The disc of a transformer's relief valve is pulled shut by a spring beneath it. This part links the two and keeps the disc square as it lifts 4 mm. One per unit, 400 a year; it sees hot oil, gas and damp air and must still slide after years at rest.

All positions are below the disc's flat underside, with the valve shut:

- **Disc:** brass, with a blind socket above that face, 6.1 mm wide and 5 mm deep.
- **Guide:** a 6.2 mm hole from 6.75 to 12.75 mm.
- **Spring nut:** internal M6 thread from 32.75 to 44.75 mm. It is turned to set the opening pressure, so it needs 1 to 2 mm of adjustment upward.
- **Lock nut:** M6, directly below, ending at 50 mm.

The spring pulls with 17.6 N when shut and about 22 N at full lift.

This can be a plain length of drawn 6 mm brass rod. The drawn surface is round and smooth enough to run in the 6.2 mm guide as it comes, and brass won't rust fast there. The rod is sawn to 57 mm, chamfered 0.6 mm at both ends and threaded at one.

The upper 5 mm fill the disc's socket, where 0.05 mm all round suits silver brazing. Brass to brass brazes well, and the joint can't work loose as a thread might.

The M6 thread covers the lowest 24 mm. It ends 2 mm below the lock nut and starts 4.75 mm above the spring nut's thread, which is ample for setting the pressure. It also stays out of the guide: at full lift the guide reaches 16.75 mm down the rod, and the thread begins at 28 mm.

Strength is no issue. At the thread's root, 22 N over 17.9 mm² is 1.2 MPa.

CAD program (FreeCAD, mm):

```python
"""Valve stem."""

import FreeCAD as App
import Part
from FreeCAD import Vector

DISC_SOCKET = 5
DISC_STEM_D = 6
DISC_STEM_L = 52

stem = Part.makeCylinder(DISC_STEM_D / 2, DISC_STEM_L + DISC_SOCKET, Vector(0, 0, -DISC_STEM_L))
stem = stem.makeChamfer(0.6, [e for e in stem.Edges if isinstance(e.Curve, Part.Circle)])

result = stem
Part.show(result)
```
